Two bridges drive themselves along one track, and both push against this toothed member. Each has a pinion of module 2, 20 teeth, 20° pressure angle and 24 mm face, with its axis 42 mm above the ledge on which the member rests.

The datum is the middle of the track, at the ledge. Pinion axes travel to 913 mm either way. A vertical seat beside the member has M6 threads 8 mm above the ledge, at 120 mm pitch, the outermost at ±900 mm. Screws enter from the open side, and nothing may stand out there. The seat bar is 1,900 mm long.

Each bridge pushes with up to 1,370 N, often reversing. Grease is applied by hand; some dust. 60 a year.

The pinion's pitch radius is 20 mm, so the pitch line lies 42 − 20 = 22 mm above the back. With module 2 the tips come to 24 mm. I make the bar 24 mm wide as well, to match the pinion's face.

300 teeth give 1,885 mm in one piece. That covers the travel with 29 mm to spare at each end and avoids a joint that would have to be set to pitch.

Sixteen holes take M6 screws. Their heads sink into 11 mm counterbores, 9 mm deep, so the open side stays flush. The counterbores end 13.5 mm above the back and the tooth roots lie at 19.5 mm, which leaves 6 mm of steel between them.

C45 can be hardened for reversing contact with little grease. The bar is sawn and drilled, its teeth are cut, and it is hardened and then ground.

The part in build123d (millimetres):

```python
"""Track rack."""

import math
from collections import namedtuple
from build123d import *

NORTH = (0, 1, 0)
SOUTH = (0, -1, 0)
ON = (Align.CENTER, Align.CENTER, Align.MIN)
CLEARANCE = {3: 3.4, 4: 4.5, 5: 5.5, 6: 6.6, 8: 9, 12: 13.5}  # ISO 273
COUNTERBORE = {4: 8, 5: 9.5, 6: 11}
FLAT_HEAD = {4: 9, 6: 13.5}  # ISO 10642
LEAD_IN = 0.5
DOWEL_SLOT_RUN = 2
Holes = namedtuple("Holes", "kind d at way depth size pitch sink drilled along", defaults=(0, 0, 0, 0, None))


def clear(size, at, way, depth, sink=0):
    return Holes("clear", CLEARANCE[size], at, way, depth, size, sink=sink)


def row(count, pitch, middle=0):
    return [middle + (k - (count - 1) / 2) * pitch for k in range(count)]


MODULE = 2
PRESSURE = 20
TOOTH_PITCH = math.pi * MODULE
RACK, RACK_LINE, RACK_HOLE, RACK_SINK, RACK_PITCH = 24, 22, 8, 9, 120
TRACK_RACK_TEETH = 300
TRACK_RACK_SCREWS = 16


def rack_holes(count):
    return clear(6, [(x, RACK, RACK_HOLE) for x in row(count, RACK_PITCH)], SOUTH, RACK, RACK_SINK)


def drill(*rows):
    """Cuts rows of holes into the piece that is being built."""
    for holes in rows:
        if holes.kind == "slotted":
            dowel_slots(holes)
            continue
        with Locations(*[Plane(at, z_dir=holes.way) for at in holes.at]):
            Cylinder(holes.d / 2, holes.depth, align=ON, mode=Mode.SUBTRACT)
            if holes.drilled:
                Cylinder(core(holes) / 2, holes.drilled, align=ON, mode=Mode.SUBTRACT)
            if holes.sink:
                Cylinder(COUNTERBORE[holes.size] / 2, holes.sink, align=ON, mode=Mode.SUBTRACT)
            if holes.kind == "countersunk":
                Cone(FLAT_HEAD[holes.size] / 2, 0, FLAT_HEAD[holes.size] / 2, align=ON, mode=Mode.SUBTRACT)


def dowel_slots(holes):
    """Cuts through slots, with a lead-in at both mouths."""
    for at in holes.at:
        near = Plane(at, x_dir=holes.along, z_dir=holes.way)
        with BuildSketch(near) as section:
            SlotCenterToCenter(DOWEL_SLOT_RUN, holes.d)
        extrude(section.sketch, holes.depth, mode=Mode.SUBTRACT)
        with BuildSketch(near, -near.offset(holes.depth)) as mouths:
            SlotCenterToCenter(DOWEL_SLOT_RUN, holes.d + 2 * LEAD_IN)
        extrude(mouths.sketch, LEAD_IN, taper=45, mode=Mode.SUBTRACT)


def core(holes):
    """The drill that goes before a tap or a reamer."""
    return round(holes.d - (holes.pitch or 0.2) + 0.01, 1)


def outline(corners, plane=Plane.XY):
    with BuildSketch(plane) as sketch:
        Polygon(*[corner[:2] for corner in corners], align=None)
        for x, y, *radius in corners:
            if radius and radius[0]:
                fillet(sketch.vertices().sort_by_distance((x, y, 0))[0], radius[0])
    return sketch.sketch


teeth = TRACK_RACK_TEETH
screws = TRACK_RACK_SCREWS

slope, root = math.tan(math.radians(PRESSURE)), RACK_LINE - 1.25 * MODULE
tip_half, root_half = TOOTH_PITCH / 4 - MODULE * slope, TOOTH_PITCH / 4 + 1.25 * MODULE * slope
half = teeth * TOOTH_PITCH / 2
flanks = [p for x in row(teeth, TOOTH_PITCH) for p in ((x - root_half, root), (x - tip_half, RACK), (x + tip_half, RACK), (x + root_half, root))]
with BuildPart() as rack:
    extrude(outline([(half, root), (half, 0), (-half, 0), (-half, root), *flanks], Plane.XZ), RACK, dir=NORTH)
    drill(rack_holes(screws))

result = rack.part
```
